A laser fibre, 7 mm thick, climbs through the hollow foot of a turning arm. It must not bend tighter than 100 mm, even when pulled taut. Design the guide for its first bend.

Datum: the foot's top face, on the turning axis.

- The fibre's centre line comes up plumb at (-4, 22), 76 mm below the face. It leaves through (29, 59.5), 13 mm above it, leaning 58 degrees from plumb, onto the next guide.
- It passes a slot through the foot, 29 wide, between centres (-1, 30) and (19, 53).
- A pedestal covers the face up to y 50; between x -4 and 44 it is cut back to y 32, up to 24 mm high.
- The face has M4 threads, 8 deep, at (-2, 64) and (-16, 62). Its radius is 74.
- The fibre is laid in sideways and slides lengthwise.
- 200 a year.

A curve that runs slantwise through a slot and ends in a small flat foot would take several set-ups to mill. At 200 a year I print it in PA12 powder, which needs no tool and lets the fibre slide.

The two given points and directions fit one arc of 105 mm radius, just above the limit. The guide is a trough on the inside of that arc, where a taut fibre presses. Its floor lies at 101.5 mm, so the fibre's centre runs at 105. The groove is 8 mm wide for the 7 mm fibre, with 2.5 mm walls, and open on the outside so that the fibre goes in from the side. At 13 mm across, it fits the 29 mm slot easily. It ends 4 degrees short of the handover, to leave the next guide its place.

The foot is a 3 mm plate beyond the pedestal's face, with two 4.5 mm holes for the M4 screws.

CAD program (build123d, mm):

```python
"""Fibre riser. The origin is on the turning axis at floor level, 851 mm below the foot's top face."""

import math
from functools import cache
from build123d import *

shoulder_z = 992
foot_top = 851
fibre_d, fibre_r, riser_r, fibre_z = 7, 100, 105, -97
trough_w, trough_wall, trough_rim = 8, 2.5, 3
riser_start = (-4, 22)
riser_screws = [(-2, 64), (-16, 62)]
shoulder_saddle_at = (-38, -38.5)
CLEAR = {3: 3.4, 4: 4.5, 5: 5.5, 6: 6.6, 8: 9, 10: 11, 12: 13}
X = (1, 0, 0)
Y = (0, 1, 0)
Z = (0, 0, 1)
ADD = Mode.ADD
CUT = Mode.SUBTRACT
FOOT = (Align.CENTER, Align.CENTER, Align.MIN)


def at_z(z, points):
    return [(x, y, z) for x, y in points]


def polar(r, angle):
    return r * math.cos(math.radians(angle)), r * math.sin(math.radians(angle))


def toward(point, way, x_dir=None):
    """A place at point whose z axis lies along way."""
    return Location(Plane(origin=point, x_dir=x_dir or (Y if abs(Vector(way).normalized().X) > 0.99 else Vector(X) - Vector(way).normalized() * Vector(way).normalized().X), z_dir=way))


def path(points, closed):
    """Lines through points (x, y), with an arc at each (x, y, radius)."""
    corners, runs = [Vector(p[0], p[1]) for p in points], []
    for k, p in enumerate(corners):
        r = points[k][2] if len(points[k]) > 2 else 0
        if not r:
            runs.append((p, None, p))
            continue
        a, b = (corners[k - 1] - p).normalized(), (corners[(k + 1) % len(corners)] - p).normalized()
        half = math.acos(a.dot(b)) / 2
        runs.append((p + a * (r / math.tan(half)), p + (a + b).normalized() * (r / math.sin(half) - r), p + b * (r / math.tan(half))))
    edges = []
    for k, (start, middle, end) in enumerate(runs):
        if middle is not None:
            edges.append(Edge.make_three_point_arc(start, middle, end))
        if (closed or k + 1 < len(runs)) and (runs[(k + 1) % len(runs)][0] - end).length > 1e-6:
            edges.append(Edge.make_line(end, runs[(k + 1) % len(runs)][0]))
    return edges


def outline(points, holes=()):
    """A sketch inside points, less round holes (x, y, diameter)."""
    return Face(Wire(path(points, True)), [Wire.make_circle(d / 2, Plane((x, y, 0))) for x, y, d in holes])


def band(centre, r0, r1, a0, a1):
    """The part of a ring between two angles."""
    at = lambda r, a: Vector(*centre) + Vector(*polar(r, a))
    return Face(Wire([*(Edge.make_three_point_arc(at(r, a0), at(r, (a0 + a1) / 2), at(r, a1)) for r in (r0, r1)), *(Edge.make_line(at(r0, a), at(r1, a)) for a in (a0, a1))]))


def prism(sketch, axis, a, b, mode=ADD):
    """Extrudes from a to b along an axis; the sketch is (x, y) for Z, (x, z) for Y and (y, z) for X."""
    plane = {Z: Plane.XY.offset(a), Y: Plane.XZ.offset(-a), X: Plane.YZ.offset(a)}[axis]
    extrude(plane * sketch, amount=b - a, dir=axis, mode=mode)


def rods(points, way, d, length, mode=ADD):
    with Locations(*(toward(p, way) for p in points)):
        Cylinder(d / 2, length, align=FOOT, mode=mode)


def holes(points, way, d, depth):
    rods(points, way, d, depth, CUT)


riser_end = Vector(shoulder_saddle_at[0] + fibre_r, -fibre_z)
riser_run = riser_end - Vector(*riser_start)
riser_angle = math.degrees(math.acos(1 - riser_run.length / 2 / riser_r))
riser_top = shoulder_z + shoulder_saddle_at[1]
riser_foot = riser_top - 2 * polar(riser_r, riser_angle)[1]
riser_way = riser_run.normalized()
low_bend = Plane(origin=Vector(*riser_start, riser_foot) + riser_way * riser_r, x_dir=-riser_way, z_dir=(-riser_way).cross(Vector(Z)))
trough_half = trough_w / 2 + trough_wall


def trough(plane, r, angles, mode=ADD):
    """A trough about plane's z axis, open outward; with CUT, its groove."""
    floor = r - fibre_d / 2
    if mode == ADD:
        extrude(plane * band((0, 0), floor - trough_rim, r + trough_rim, *angles), amount=trough_half, both=True)
    else:
        extrude(plane * band((0, 0), floor, r + 2 * trough_rim, angles[0] - 3, angles[1] + 3), amount=trough_w / 2, both=True, mode=CUT)


@cache
def make_fibre_riser():
    angles = (0, riser_angle - 4)
    with BuildPart() as p:
        trough(low_bend, riser_r, angles)
        prism(outline([(-22, 56, 3), (22, 54.5), (25, 60, 3), (5, 70, 3), (-22, 68, 3)]), Z, foot_top, foot_top + 3)
        trough(low_bend, riser_r, angles, CUT)
        holes(at_z(foot_top, riser_screws), Z, CLEAR[4], 3)
    return p.part


result = make_fibre_riser()
```
